A small loudspeaker fires down through a grille in a sheet-metal deck of our robot. Its back needs an airtight enclosure of about 0.3 litre, or speech sounds thin.

Take the deck's top as zero and the speaker's axis as centre. The speaker has a flange 52 mm square and stands 26 mm high. The enclosure seals on a foam ring stuck to the deck, 92 mm outside, 79 mm inside and 3 mm thick, which wants to be squeezed to 2 mm. The deck offers M3 threads at a radius of 52 mm, 120° apart. One 2.5 mm lead has to come out at the top. There is room for a radius of 60 mm and a height of 100 mm. Two per robot make 600 a year, for several years, indoors.

An airtight cup with lugs is a simple moulding: it opens straight, without slides, so 600 a year over several years carry a small single-cavity tool. The material is ABS with an even 2.5 mm wall.

The cup is 84 mm across at its mouth and reaches 74 mm above the deck. Inside, a mean radius of 38 mm over 69.5 mm gives 0.32 litre, and the speaker takes up a little of that. The sides have 2° of draft, and the closed end is rounded at 10 mm.

A rim 92 mm across covers the foam. It sits 2 mm above the deck, while three lugs reach down to the deck itself. Tightening the screws therefore squeezes the foam by exactly a third, however hard they are turned.

The lead passes through a 2.7 mm hole in the closed end and is sealed there.

The part in FreeCAD (millimetres):

```python
"""Speaker box. A cup over the loudspeaker's back. Its three lugs stand on the deck, so that its rim squeezes the gasket by a third; the lead is sealed in its hole."""

import math

import FreeCAD as App
import Part
from FreeCAD import Vector

BOX_D, BOX_H, BOX_WALL, BOX_DRAFT, BOX_RIM, BOX_LUG_R, BOX_LUG = 84, 74, 2.5, 2, (92, 2.5), 52, (10, 4.5)
GASKET_FITTED = 2
CLEAR = {3: 3.4, 4: 4.5, 5: 5.5, 6: 6.6, 8: 9}
Z = Vector(0, 0, 1)
BASE = Vector(0, 0, GASKET_FITTED)


def drill(shape, d, places):
    return shape.cut([Part.makeCylinder(d / 2, BOX_H + 2, p - Z) for p in places])


def dome(r, h, fillet):
    cone = Part.makeCone(r, r - h * math.tan(math.radians(BOX_DRAFT)), h, BASE)
    top = max(cone.Edges, key=lambda e: e.CenterOfMass.z)
    return cone.makeFillet(fillet, [top])


BOX_LUGS = [App.Rotation(Z, 120 * k).multVec(Vector(0, BOX_LUG_R, 0)) for k in range(3)]

height = BOX_H - GASKET_FITTED
outside = dome(BOX_D / 2, height, 10)
# the wall is measured square to the drafted side
inside = dome(BOX_D / 2 - BOX_WALL / math.cos(math.radians(BOX_DRAFT)), height - BOX_WALL, 10 - BOX_WALL)
box = outside.cut(inside)

arm = Part.makeBox(BOX_LUG_R, BOX_LUG[0], BOX_RIM[1], Vector(0, -BOX_LUG[0] / 2, GASKET_FITTED))
rim = Part.makeCylinder(BOX_RIM[0] / 2, BOX_RIM[1], BASE)
rim = rim.multiFuse([arm.rotated(Vector(), Z, 120 * k) for k in range(len(BOX_LUGS))])
rim = rim.cut(Part.makeCylinder((BOX_D - BOX_WALL) / 2, BOX_RIM[1], BASE))
rim = rim.rotated(Vector(), Z, 90)

lugs = [Part.makeCylinder(BOX_LUG[0] / 2, BOX_LUG[1], p) for p in BOX_LUGS]
box = box.multiFuse([rim] + lugs).removeSplitter()
box = drill(box, CLEAR[3], BOX_LUGS)
box = drill(box, 2.7, [Vector(0, 0, 0)])

result = box
Part.show(result)
```
